To turn its head from side to side, a display figure uses a gearmotor with a crank and rod. The crank is wanted, 20 a year. It sits on a 25 mm shaft with an 8 x 7 mm key, 25 mm long, sunk 4 mm into the shaft, and turns right round at 18 rpm. A limiter in the gearbox slips at 80 N m. There is no thread in the shaft's end, which may stand 2 mm out of the crank. The rod end has a 12 mm bore and circles 38 mm from the axis, 7 mm above the crank's outer face; it can pull with 2.5 kN. An inductive switch faces the crank's path 56 mm from the axis and senses steel within 5 mm. The place is damp but under a skin.

Torque is capped at 80 N m, which puts 6.4 kN on the key. With the crank 20 mm thick, 17 mm of the key's straight flank is in use, 3 mm high, and the pressure is 125 MPa. S355 stands that.

The shaft has no end thread, so an M6 set screw holds the crank in place. It enters from the side, square to the arm, where it meets neither the keyway nor the pin's thread. The hub's radius of 26 mm gives it 13.5 mm of depth, enough to sink a 12 mm screw.

The outline is plasma-cut, then the bore is reamed, the keyway broached opposite the pin and the threads tapped. Zinc plating follows. The 16 mm radius at the pin leaves 10 mm of steel round the M12 thread and passes the switch with a gap of 2 mm.

CAD program (CadQuery, mm):

```python
"""Long crank."""

import math
import cadquery as cq


def polar(length, angle, start=(0, 0)):
    return start[0] + length * math.cos(math.radians(angle)), start[1] + length * math.sin(math.radians(angle))


pin = 12
crank = 20
hub = 26
lobe = 16
width, high, depth = 8, 7, 4
set_screw = 6
shaft = 25
throw = 38

lean = math.degrees(math.acos((hub - lobe) / throw))
key_reach = shaft / 2 + high - depth + 0.3

piece = (
    cq.Workplane("XY")
    .moveTo(*polar(hub, -lean))
    .lineTo(*polar(lobe, -lean, (throw, 0)))
    .threePointArc((throw + lobe, 0), polar(lobe, lean, (throw, 0)))
    .lineTo(*polar(hub, lean))
    .threePointArc((-hub, 0), polar(hub, -lean))
    .close()
    .extrude(crank)
)
bores = (
    cq.Workplane("XY")
    .circle(shaft / 2)
    .moveTo(throw, 0)
    .circle(pin / 2)
    .extrude(crank)
)
keyway = (
    cq.Workplane("XY")
    .box(key_reach, width, crank, centered=(False, True, False))
    .translate((-key_reach, 0, 0))
)
screw_hole = (
    cq.Workplane("XZ", origin=(0, 0, crank / 2))
    .circle(set_screw / 2)
    .extrude(-2 * hub)
)

result = piece.cut(bores).cut(keyway).cut(screw_hole)
```
